- Traps the edge of the glass-fibre tape that holds a servo rotor's magnets, so that the edge cannot lift or fray at speed.
- The tape's end lies on a round lip and measures 46.6 mm across. This straight part is 4.5 mm long; beyond it the tape climbs a cone to 48.6 mm.
- The ring slides on from the rotor's end and is bonded to the tape.
- The rotor may not exceed 48.6 mm anywhere. It turns inside a 50 mm bore.
- The magnets begin a few millimetres away.
- 4,700 rpm, 100 °C.
- One at each end of the rotor: 10,000 a year.

Between the tape and the largest allowed diameter there is only 1 mm, so the ring is a thin hoop: bore 46.66 mm, outside 48.6 mm. That leaves 0.03 mm all round for adhesive and a wall of 0.97 mm. Its own spin loads it with only about 1 MPa, so strength does not decide the material. Nearness to the magnets does: 304 is practically non-magnetic, and it does not rust if the coating of resin is thin.

It is turned from tube, which wastes far less than bar for such a thin wall, then parted off and tumbled to take off the burrs.

The ring is 4 mm long. Set level with the tape's end, it stops 0.5 mm before the cone. The bore opens by 0.3 mm at the leading end, so that it slides over the tape's edge without peeling it.

CAD program (build123d, mm):

```python
"""Bandage ring."""

from build123d import *

END_LIP_D = 46
BANDAGE_T, BAND_RING_D, BAND_RING_L, BAND_RING_PLAY = 0.3, 48.6, 4, 0.06


def outline(points, plane=Plane.XZ):
    """A closed sketch through (u, v) or (u, v, corner radius); on the XZ plane it is a half section to revolve."""
    with BuildSketch(plane) as sketch:
        with BuildLine():
            Polyline(*[p[:2] for p in points], close=True)
        make_face()
        for u, v, radius in (p for p in points if len(p) == 3):
            fillet(sketch.vertices().sort_by_distance((u, v, 0))[0], radius)
    return sketch.sketch


BAND_RING_BORE = END_LIP_D + 2 * BANDAGE_T + BAND_RING_PLAY

with BuildPart() as ring:
    revolve(outline([(BAND_RING_BORE / 2, 0), (BAND_RING_D / 2, 0), (BAND_RING_D / 2, BAND_RING_L), (BAND_RING_BORE / 2 + 0.3, BAND_RING_L),
                     (BAND_RING_BORE / 2, BAND_RING_L - 0.5)]), Axis.Z)

result = ring.part
```
